An upright cross plate in a floor machine carries a sliding beam and everything hung on it. The weight in front tips the plate's top forward. Two ties, 80 mm left and right of the centre, hold it back to a cross bar; design that tie.

From the plate's rear face, the bar lies between 90 and 115 mm back. It is 25 mm square, and its underside rests on the tie's top face, which is 2 mm below the plate's upper edge.

With the load at full reach, one tie may take all of the pull: 43 N m over a lever of 120 mm, so allow 400 N. On the left, a motor can stands 14 mm from the tie's centreline.

Splashes of cement reach it. We build 60 a year.

The pull is small: 400 N on 20 x 20 mm is 1 MPa. The joints set the size, not the stress. A 20 mm square bar takes an M6 thread in its end with 7 mm of metal round it, and still passes the motor with 4 mm to spare.

Aluminium 6061-T6 bar is sawn to 115 mm, so it runs from the plate to the far edge of the cross bar and supports it over its full width. Both holes are drilled and tapped in a jig.

The end thread is 15 mm deep and lies in the bar's axis, so the screw pulls straight. The second M6 goes right through from the top, 12.5 mm from the rear end, under the middle of the cross bar. It also keeps the strut from turning on its end screw.

The part in build123d (millimetres):

```python
"""Strut. Ties the top of the cross plate (ARM_PLATE) back to the cross bar (BAR).
The plate's rear face lies at y = 70, the strut's underside at z = 0 and its centreline at x = 0."""

from dataclasses import dataclass
from build123d import *

Y = Vector(0, 1, 0)
Z = Vector(0, 0, 1)
PITCH = {3: 0.5, 4: 0.7, 5: 0.8, 6: 1, 8: 1.25, 10: 1.5}
CLEARANCE = {3: 3.4, 4: 4.5, 5: 5.5, 6: 6.6, 8: 9, 10: 11}
COUNTERBORE = {4: 8, 5: 10, 6: 11, 8: 18}
SINK = 2.24  # head of ISO 10642 over its thread
LEAD_IN = 0.5
BLOCK_H = 28
PLATE = 12
STRUT = 20
BAR = 25
BAR_Y = 160
BEAM_W = 50
BEAM_SEAT = 1
BEAM_AT = Vector(-10, 6, 164)
RAIL_Y = BEAM_W / 2 - BEAM_SEAT
ARM_PLATE_Y = BEAM_AT.Y + RAIL_Y + BLOCK_H


@dataclass
class Holes:
    """A row of like holes: their mouths, the way that the drill goes, and how deep.
    kind: clear, sunk or bored (for a screw of that size), tapped (through), blind (tapped so deep), plain, dowel (reamed), seat (bored)."""

    kind: str
    size: float
    at: list
    way: Vector
    depth: float
    fine: float = 0
    through: bool = True

    @property
    def pitch(self):
        return self.fine or PITCH[self.size]

    @property
    def head_depth(self):
        return self.size + 0.5 if self.kind == "bored" else 0


def top(kind, size, points, thickness, depth=None, fine=0):
    """Holes that enter a plate from its face at z = thickness."""
    return Holes(kind, size, [(u, v, thickness) for u, v in points], -Z, depth or thickness, fine, not depth)


def drill(*rows):
    """Cuts rows of holes from the part that is being built."""
    sunk = dict(align=(Align.CENTER, Align.CENTER, Align.MIN), mode=Mode.SUBTRACT)
    for row in rows:
        with Locations(*[Plane(p, z_dir=row.way) for p in row.at]):
            Cylinder((CLEARANCE[row.size] if row.kind in ("clear", "sunk", "bored") else row.size) / 2, row.depth, **sunk)
            if row.kind == "sunk":
                Cone(SINK * row.size / 2, row.size / 2, (SINK - 1) * row.size / 2, **sunk)
            elif row.kind == "bored":
                Cylinder(COUNTERBORE[row.size] / 2, row.head_depth, **sunk)
            elif row.kind == "blind":
                Cylinder(round(row.size - row.pitch, 1) / 2, row.depth + 3 * row.pitch, **sunk)
            elif row.kind == "seat":
                Cone(row.size / 2 + LEAD_IN, row.size / 2, LEAD_IN, **sunk)


def block(x0, x1, y0, y1, z0, z1, mode=Mode.ADD):
    with Locations(((x0 + x1) / 2, (y0 + y1) / 2, (z0 + z1) / 2)):
        Box(abs(x1 - x0), abs(y1 - y0), abs(z1 - z0), mode=mode)


STRUT_HOLES = dict(plate=Holes("blind", 6, [(0, ARM_PLATE_Y + PLATE, STRUT / 2)], Y, 15), bar=top("tapped", 6, [(0, BAR_Y + BAR / 2)], STRUT))

with BuildPart() as part:
    block(-STRUT / 2, STRUT / 2, ARM_PLATE_Y + PLATE, BAR_Y + BAR, 0, STRUT)
    drill(*STRUT_HOLES.values())

result = part.part
```
